A drone's plug-in arm is held in the hull by this socket. In mm: x from the hull's centre, y and z from the arm spigot's middle.

- Spigot: 34 wide, 50 high, inner end at x = 200; lower edges bevelled 8 at 45° up to x = 279.
- An M8 pin at x = 260, with a 12 body above the spigot, clamps it down with 2 kN into a 16 × 32 nut plate below.
- The arm lifts with 185 N at x = 690 and must not rattle.
- Hull pocket: 40.4 wide, z −29.1 to 29.2. Below it a well for the nut plate, x = 248 to 270 and 35 wide, is free down to z = −52.
- A 6 thick frame ends at x = 191.5.
- A 2 thick seal lies against the arm's face at x = 290.5.
- Two connectors, 9.8 × 23.8 at y = ±12, float 0.6; their screws are at z = ±17.5.
- Coding pin, 4 diameter, at z = 7 or −7; a 6 plug blocks the other place.
- 20 a year.

A plain rectangular hole would need play to slide and would then rattle. I give the socket a 90° vee, so the pin draws the spigot's bevels down and centres it. The floor lies 0.8 mm below the spigot, which makes the bevels touch first; sides and roof keep 0.3 mm. A ramp at the mouth leads onto the vee.

The nut plate sits directly under the vee, between two ribs that stop it turning. The clamp therefore squeezes the material at about 2,000 N / 430 mm² = 5 MPa and does not bend it.

The 8 mm back wall carries two connector openings, four bosses on which the connectors float, and both coding holes. Behind it a fork grips the frame over 18 mm.

PA12 powder printing makes the vee, bosses and fork in one piece without tooling. The sides are 2.7 mm thick, with windows to save weight.

The part in CadQuery (millimetres):

```python
"""Arm socket."""

import cadquery as cq

JOINT, ARM_GAP = 290, 0.5  # where an arm leaves the hull, and the play that lets its pin find the hole
GLUE, CUT_PLAY = 0.1, 0.2  # bond line at milled faces, and at laser-cut or printed ones
PLY = 6
SQUEEZED = 2
SPIGOT_END, SPIGOT_W, SPIGOT_H, SPIGOT_Z, SPIGOT_PLAY = 200, 34, 50, 343, 0.3
VEE, VEE_END, VEE_RAMP, VEE_RELIEF = 8, 279, 12, 0.8  # the spigot's bevelled lower edges seat in the socket's vee, clear of its floor
ROOT_WEB = 14
CHANNEL_H = 24
ROOT_HOLES = [(232, SPIGOT_Z), (288, SPIGOT_Z), (318, 354)]
SOCKET_WALL, SOCKET_SIDE, SOCKET_BACK, SOCKET_FORK, SOCKET_WINDOW = 4, 3, 8, 18, (30, 22)
SOCKET_W, SOCKET_H, SOCKET_END = SPIGOT_W + 2 * SOCKET_SIDE, SPIGOT_H + 2 * SOCKET_WALL, SPIGOT_END - ARM_GAP - SOCKET_BACK
SOCKET_MOUTH = JOINT + ARM_GAP - SQUEEZED
KEY_STOP = (6, SOCKET_BACK)
KEY_Z = 7
PLUG_Y = (SPIGOT_W + ROOT_WEB) / 4
PLUG = (14, (SPIGOT_W - ROOT_WEB) / 2 - 2 * GLUE, CHANNEL_H - 2 * GLUE)
PLUG_FLOAT = 0.6
PLUG_BOSS = (5.8, 2.3)
PLUG_SCREW_Z = (17.5, -17.5)
TAPPING_PILOT = 2.3
PIN_AT = 260
PIN_D = 8
PIN_WAY = 13
NUT_PLATE = (16, 32, 6)
NUT_RIB = (1.5, 16, 2)
CLEAR = {3: 3.4, 4: 4.5, 5: 5.5, 6: 6.6, 8: 9}  # clearance holes


def grown(size, by):
    return [v + 2 * by for v in size]


mouth, back = cq.Workplane("YZ", origin=(SOCKET_MOUTH, 0, 0)), cq.Workplane("YZ", origin=(SOCKET_END, 0, 0))
side, top, floor = SPIGOT_W / 2 + SPIGOT_PLAY, SPIGOT_H / 2 + SPIGOT_PLAY, -SPIGOT_H / 2 - VEE_RELIEF
half = [(SPIGOT_W / 2 - VEE - VEE_RELIEF, floor), (side, VEE + SPIGOT_PLAY - SPIGOT_H / 2), (side, top)]
screws = [(y, z) for y in (PLUG_Y, -PLUG_Y) for z in PLUG_SCREW_Z]

socket = (
    cq.Workplane("YZ", origin=(SOCKET_END, 0, 0))
    .rect(SOCKET_W, SOCKET_H)
    .extrude(SOCKET_MOUTH - SOCKET_END)
    .edges("|X")
    .fillet(1)
)
bore = mouth.polyline(half + [(-y, z) for y, z in half[::-1]]).close().extrude(SOCKET_END + SOCKET_BACK - SOCKET_MOUTH)
socket = socket.cut(bore)

# a ramp leads onto the vee
ramp = (
    cq.Workplane("XZ")
    .polyline([(VEE_END - 1, floor), (SOCKET_MOUTH, floor), (SOCKET_MOUTH, half[1][1]), (VEE_END - 1 - VEE_RAMP, half[1][1])])
    .close()
    .extrude(side, both=True)
)
socket = socket.cut(ramp)
socket = socket.newObject(socket.faces(">X").val().innerWires()[0].Edges()).chamfer(0.7)

# fork over the frame
fork = cq.Workplane("XY", origin=(SOCKET_END - SOCKET_FORK / 2, 0, 0))
socket = socket.union(fork.box(SOCKET_FORK, ROOT_WEB - 2, SPIGOT_H))
socket = socket.cut(fork.box(SOCKET_FORK, PLY + 2 * CUT_PLAY, SOCKET_H))

# the receptacles float on these bosses
socket = socket.union(back.pushPoints(screws).circle(PLUG_BOSS[0] / 2).extrude(-PLUG_BOSS[1]))
openings = (
    cq.Workplane("YZ", origin=(SOCKET_END + SOCKET_BACK, 0, 0))
    .pushPoints([(-PLUG_Y, 0), (PLUG_Y, 0)])
    .rect(*grown(PLUG[1:], PLUG_FLOAT))
    .pushPoints(screws)
    .circle(TAPPING_PILOT / 2)
    .pushPoints([(0, -KEY_Z), (0, KEY_Z)])
    .circle(KEY_STOP[0] / 2 + GLUE)
    .extrude(-SOCKET_BACK - PLUG_BOSS[1])
)
socket = socket.cut(openings)

# lightening windows
socket = socket.cut(
    cq.Workplane("XZ").center(ROOT_HOLES[0][0], 0).slot2D(*SOCKET_WINDOW).extrude(SOCKET_W, both=True)
)

# two ribs keep the nut plate from turning
ribs = (
    cq.Workplane("XY", origin=(PIN_AT, 0, -SOCKET_H / 2))
    .rarray(NUT_PLATE[0] + NUT_RIB[0] + 2 * CUT_PLAY, 1, 2, 1)
    .rect(*NUT_RIB[:2])
    .extrude(-NUT_RIB[2])
)
socket = socket.union(ribs)

pin = cq.Workplane("XY", origin=(PIN_AT, 0, 0))
socket = socket.cut(pin.circle(PIN_WAY / 2).extrude(SOCKET_H))
socket = socket.cut(
    cq.Workplane("XY", origin=(PIN_AT, 0, 0)).circle(CLEAR[PIN_D] / 2).extrude(-SOCKET_H)
)

result = socket
```
